A small foosball table has two long walls, which carry the playing rods and hold the box together. Positions are from the middle of the wall's lower edge.

- Six rods cross at 121 mm up, at ±72, ±216 and ±360 mm. Each runs in a bush with an 18.9 mm body, crush ribs 19.1 mm over all, a 4 mm round key at its lowest point and 32 mm flanges on both faces.
- End panels 15 mm thick butt on the inner face, centred at ±441.5 mm. Each is held by 4 mm countersunk screws, 21 and 94 mm up.
- The 4 mm pitch board lies with its underside 43 mm up, and enters the wall by 5.5 mm.
- Braces meet the inner face at ±145 mm. Each has a cam bolt with 11 mm of wood thread, 30 mm up, and a 6 mm dowel that enters 11 mm, 12 mm up.
- Legs take M6 bolts at ±284.5 and ±329.5 mm, 21 mm up.
- A bush can press down with 125 N.
- Height: 200 mm at most.
- 60,000 a year, for dry rooms.

This wall is mostly a pattern of holes that must agree with its twin, so I cut it from film-faced MDF on a CNC router, with the rod holes all from one zero. The board is 15 mm thick. The cam bolts need pilot holes 12 mm deep, which leaves 3 mm of board behind them.

Each rod hole is 19 mm, so the bush's body slides in and its ribs bite. A 4 mm notch at the bottom takes the key. 125 N on 19 by 15 mm is only 0.4 MPa.

The pitch groove is 4.5 mm wide and 6 mm deep, which gives the board 0.5 mm of play each way. It runs out at both ends, so the cutter passes straight through. Corner screws get 4.5 mm holes, countersunk from outside.

The top edge is hollow: 174 mm high near the ends and about 144 in the middle. That still leaves over 7 mm of board above the bush flanges. The upper corners are clipped, and rounded to 2 mm so that an edge band can follow them.

CAD program (OpenSCAD, mm):

```openscad
// Side panel, lying on its outer face: x runs along the wall, y up it and z inward.

$fn = 96;
ARC_STEPS = 48;  // facets of each bend in the outline
eps = 0.01;

CORNER_SCREW = [4, 40];
LENGTH = 898;
BOARD = 15;
BAND_BEND = 2;
SIDE_H = 174;
CLIP_L = 29;
CLIP_H = 25;
HOLLOW_ANGLE = 6;
HOLLOW_R = 2500;
FIELD_TOP = 47;
FIELD_T = 4;
FIELD_UP = FIELD_TOP - FIELD_T;
GROOVE_W = FIELD_T + 0.5;
GROOVE_DEEP = 6;
CORNER_X = (LENGTH - BOARD) / 2;
CORNER_UP = [21, 94];
CORNER_SINK = 2 * CORNER_SCREW[0];
CORNER_HOLE = 4.5;
BRACE_X = 145;  // two braces part the field in thirds
BRACE_XS = [-BRACE_X, BRACE_X];
CAM_UP = 30;  // a cam draws each end of a brace tight, and a dry dowel locates it
DOWEL_UP = 12;
CAM_PILOT = 5;
PILOTS_DEEP = 12;
LEG_X = 307;
BOLT_UP = 21;
BOLT_PITCH = 45;
BOLT_HOLE = 6.5;
LEG_BOLTS = [-BOLT_PITCH / 2, BOLT_PITCH / 2];
ROD_PITCH = 144;
ROD_UP = 121;
ROD_XS = [for (i = [0:5]) (i - 2.5) * ROD_PITCH];
SEAT_D = 19;
KEY_D = 4;
WOOD_DOWEL_D = 6;  // diameter, and the drill's

function mirrored(half) = concat(
    half,
    [for (i = [len(half) - 1:-1:0]) if (half[i].x != 0) [-half[i].x, half[i].y, half[i].z]]
);

// Half of the side panel's outline, from its lower corner to the middle of the top edge,
// as [x, y, fillet radius].
function side_corners() =
    let (peak = LENGTH / 2 - CLIP_L)
    [
        [LENGTH / 2, 0, 0],
        [LENGTH / 2, SIDE_H - CLIP_H, BAND_BEND],
        [peak, SIDE_H, BAND_BEND],
        [0, SIDE_H - peak * tan(HOLLOW_ANGLE), HOLLOW_R]
    ];

function xy(p) = [p.x, p.y];
function unit(v) = v / norm(v);

// Arc of radius r that rounds corner p between its neighbours a and b.
function fillet(a, p, b, r) =
    let (
        u = unit(a - p),
        v = unit(b - p),
        half = acos(u * v) / 2,
        inward = unit(u + v),
        centre = p + inward * r / sin(half),
        middle = atan2(-inward.y, -inward.x),
        swing = sign(cross(u, v)) * (90 - half)
    )
    [for (i = [0:ARC_STEPS])
        let (angle = middle + swing * (1 - 2 * i / ARC_STEPS))
        centre + r * [cos(angle), sin(angle)]];

module side_outline() {
    corners = mirrored(side_corners());
    n = len(corners);
    polygon([
        for (i = [0:n - 1])
            let (p = corners[i])
            each p.z == 0
                ? [xy(p)]
                : fillet(xy(corners[(i + n - 1) % n]), xy(p), xy(corners[(i + 1) % n]), p.z)
    ]);
}

module groove() {
    translate([-LENGTH / 2 - eps, FIELD_UP, BOARD - GROOVE_DEEP])
        cube([LENGTH + 2 * eps, GROOVE_W, GROOVE_DEEP + eps]);
}

// Drilled from the inner face, right through unless a depth is given.
module hole(d, depth = BOARD + eps) {
    translate([0, 0, BOARD - depth])
        cylinder(h = depth + eps, d = d);
}

// Screw hole with a 90 degree countersink in the outer face.
module csk_hole(d, sink) {
    hole(d);
    translate([0, 0, -eps])
        cylinder(h = sink / 2 + eps, r1 = sink / 2 + eps, r2 = 0);
}

module side() {
    difference() {
        linear_extrude(BOARD) side_outline();

        groove();

        for (x = ROD_XS) {
            translate([x, ROD_UP, 0]) hole(SEAT_D);
            translate([x, ROD_UP - SEAT_D / 2, 0]) hole(KEY_D);  // notch for the bush's key
        }

        for (s = [-1, 1], x = LEG_BOLTS)
            translate([s * LEG_X + x, BOLT_UP, 0]) hole(BOLT_HOLE);

        for (x = BRACE_XS) {
            translate([x, CAM_UP, 0]) hole(CAM_PILOT, PILOTS_DEEP);
            translate([x, DOWEL_UP, 0]) hole(WOOD_DOWEL_D, PILOTS_DEEP);
        }

        for (s = [-1, 1], y = CORNER_UP)
            translate([s * CORNER_X, y, 0]) csk_hole(CORNER_HOLE, CORNER_SINK);
    }
}

side();
```
